- The part is the lower half of the clamp that holds one arm of a spraying drone in its hub.
- Datum: the arm tube's axis, at the middle of the clamp's length; x runs along the arm, y across, z down.
- Arm tube: 30 mm outside.
- Hub plate: its top face lies at z = 21, with 3.4 mm holes at x = ±16, y = ±18. M3 screws come up through it and reach 5.5 mm past its face.
- Upper half: mirrors this one above the axis. Its 3.4 mm holes stand at x = -16, 0 and 16, y = ±18, and its M3 screws reach down to z = 6.5 or further.
- Load: the rotor lifts with 115 N, 595 mm out from the datum, which bends the arm with 68 N m.
- Room: 50 mm along the arm.
- Spray and wash water get in at times. 1,800 a year.

The arm tries to tip in its seat, so length counts. Over 44 mm, the pressure acts as two forces about 29 mm apart: 68 / 0.029 = 2.3 kN. If the outer pair of long screws took all of it, each would carry 1.2 kN, which a stainless M3 bears.

The section is the same all along, so I have it extruded in 6063-T6, sawn to length and drilled in a jig. It is 44 mm wide, with 6 mm of metal under the tube. The face stops 0.5 mm short of the axis. With the same on the upper half, 1 mm stays open and the screws squeeze the tube, not the faces.

All six holes are tapped M3 right through. In the four outer ones a screw from above and one from below share the same thread. At y = 18 the threads leave 1.5 mm to the seat. The clamp is tumbled and anodised.

The part in CadQuery (millimetres):

```python
"""Lower clamp."""

import cadquery as cq

SIDES = (-1, 1)
HUB_H = 42  # between the plates
CLAMP_L = 44
CLAMP_W = 44
CLAMP_GAP = 1
CLAMP_BOLT_Y = 18
CLAMP_BOLTS = [(x, s * CLAMP_BOLT_Y) for x in (-16, 16) for s in SIDES]
PINCH_BOLTS = [(0, s * CLAMP_BOLT_Y) for s in SIDES]  # hold the arm while the upper plate is off
TUBE_D = 30

tube = cq.Workplane("YZ").circle(TUBE_D / 2).extrude(CLAMP_L / 2, both=True)

clamp = (
    cq.Workplane("XY", origin=(0, 0, CLAMP_GAP / 2))
    .box(CLAMP_L, CLAMP_W, (HUB_H - CLAMP_GAP) / 2, centered=(True, True, False))
    .edges("|X")
    .fillet(0.8)
    .cut(tube)
    .faces(">Z")
    .workplane(origin=(0, 0, 0))
    .pushPoints(CLAMP_BOLTS + PINCH_BOLTS)
    .hole(3)
)

result = clamp
```
